- The legend of a rotary switch needs a clear cover that holds it in place and keeps fingers off two steel screw heads.
- Datum: panel's front face and shaft axis.
- Frame: opening 62 mm square at 8.5 mm, narrowing 0.75° a side toward the panel, corner radius 2 mm. Four ledges face the panel at 3.6 mm, 16 mm left and right of centre at the top and bottom edges. The slots behind them are 7 mm wide, reach 31.4 mm from centre and are open to the panel.
- Legend: 60.4 mm wide, 58.6 mm high, front face at 8.4 mm.
- A 7 mm square shaft passes through. Pads under the handle sweep 7.1 to 8.7 mm from the axis, at 10 mm.
- A blade in the frame's notch, bottom centre, must lift the cover off undamaged for legend changes.
- Away from the notch, no 1 mm wire may enter round the edge.
- −25 to +55 °C. Yearly need: 30,000.

I mould pane and catches as one piece in clear polycarbonate, which shows the legend and lets the legs flex.

The pane is 1.4 mm thick and lies on the legend at 8.4 mm. Its top, at 9.8 mm, stays 0.2 mm below the handle's pads. It is 61.2 mm wide at its underside, so away from the notch it leaves under 0.8 mm even when pushed to one side, too little for a 1 mm wire.

Four legs, 6 mm wide and 1.2 mm thick, reach down to the frame's ledges. Their barbs catch by 0.41 mm. Snapping in strains a leg by about 1.5 × 1.16 × 0.41 / 5.2² = 2.6 %, which polycarbonate bears for a moment. The barbs slope on both sides, so a blade can lift the pane without breaking them.

The tool parts under the pane. Its cavity reaches down outside each leg to the barb, so no side core is needed.

A 14 mm hole clears the shaft.

The part in FreeCAD (millimetres):

```python
"""Window."""

import math

import FreeCAD as App
import Part
from FreeCAD import Vector

FRAME = 65
FRAME_FLOOR = 1.7
PANEL_HOLE = 14
WINDOW, WINDOW_R, PANE_Z, PANE = 61.7, 2, 8.4, 1.4
CATCH_PITCH = 32
CATCH_W = 6
CATCH_T = 1.2
CATCH_Z = 3.2
BARB = 0.5
Z = Vector(0, 0, 1)


def rounded_square(size, r, z):
    a = size / 2
    c = a - r
    return Part.Wire([
        Part.makeLine(Vector(a, -c, z), Vector(a, c, z)),
        Part.makeCircle(r, Vector(c, c, z), Z, 0, 90),
        Part.makeLine(Vector(c, a, z), Vector(-c, a, z)),
        Part.makeCircle(r, Vector(-c, c, z), Z, 90, 180),
        Part.makeLine(Vector(-a, c, z), Vector(-a, -c, z)),
        Part.makeCircle(r, Vector(-c, -c, z), Z, 180, 270),
        Part.makeLine(Vector(-c, -a, z), Vector(c, -a, z)),
        Part.makeCircle(r, Vector(c, -c, z), Z, 270, 360),
    ])


def window_hull():
    top = PANE_Z + PANE
    inset = (top - CATCH_Z) * math.tan(math.radians(2.5))
    return Part.makeLoft([
        rounded_square(WINDOW, WINDOW_R, CATCH_Z),
        rounded_square(WINDOW - 2 * inset, WINDOW_R - inset, top),
    ], True, True)


def prism(points, direction):
    return Part.Face(Part.makePolygon(points + points[:1])).extrude(direction)


def four(shape):
    """A copy of the shape, drawn around x = 0, at each catch."""
    return [shape.translated(Vector(s * CATCH_PITCH / 2, 0, 0)).rotated(Vector(), Z, angle)
            for s in (1, -1) for angle in (0, 180)]


edge, tip = WINDOW / 2, FRAME_FLOOR + 0.3
inner = edge - CATCH_T
half = CATCH_W / 2

hull = window_hull()
hull = hull.makeFillet(0.7, [e for e in hull.Edges if e.CenterOfMass.z > PANE_Z + PANE - 0.01])

# the legs widen by 2 degrees towards the pane, around rounded inner corners
height = PANE_Z - CATCH_Z
flare = height * math.tan(math.radians(2))
leg = prism([
    Vector(-half, inner, CATCH_Z),
    Vector(half, inner, CATCH_Z),
    Vector(half + flare, inner, PANE_Z),
    Vector(-half - flare, inner, PANE_Z),
], Vector(0, FRAME / 2 - inner, 0))
back = prism([
    Vector(-half, inner, CATCH_Z),
    Vector(-half, inner, PANE_Z),
    Vector(-half, inner - flare, PANE_Z),
], Vector(CATCH_W, 0, 0))
corners = []
for x, angle in ((-half, 180), (half, 270)):
    apex = Vector(x, inner, CATCH_Z)
    corners.append(Part.makeCone(0, flare, height, apex, Z, 90).rotated(apex, Z, angle))
leg = leg.multiFuse([back] + corners)

# leaves the pane and four legs
slab = Part.makeBox(FRAME, FRAME, 2 * PANE, Vector(-FRAME / 2, -FRAME / 2, PANE_Z))
window = hull.common(slab.multiFuse(four(leg)))

# barbs, sloped both ways so that it can be prised off
barb = prism([
    Vector(-half, inner, tip),
    Vector(-half, edge - 0.1, tip),
    Vector(-half, edge + BARB, CATCH_Z),
    Vector(-half, edge - 0.1, CATCH_Z + BARB),
    Vector(-half, inner, CATCH_Z),
], Vector(CATCH_W, 0, 0))
window = window.multiFuse(four(barb))

window = window.cut(Part.makeCylinder(PANEL_HOLE / 2, 4 * PANE, Vector(0, 0, PANE_Z - PANE)))

result = window.removeSplitter()
Part.show(result)
```
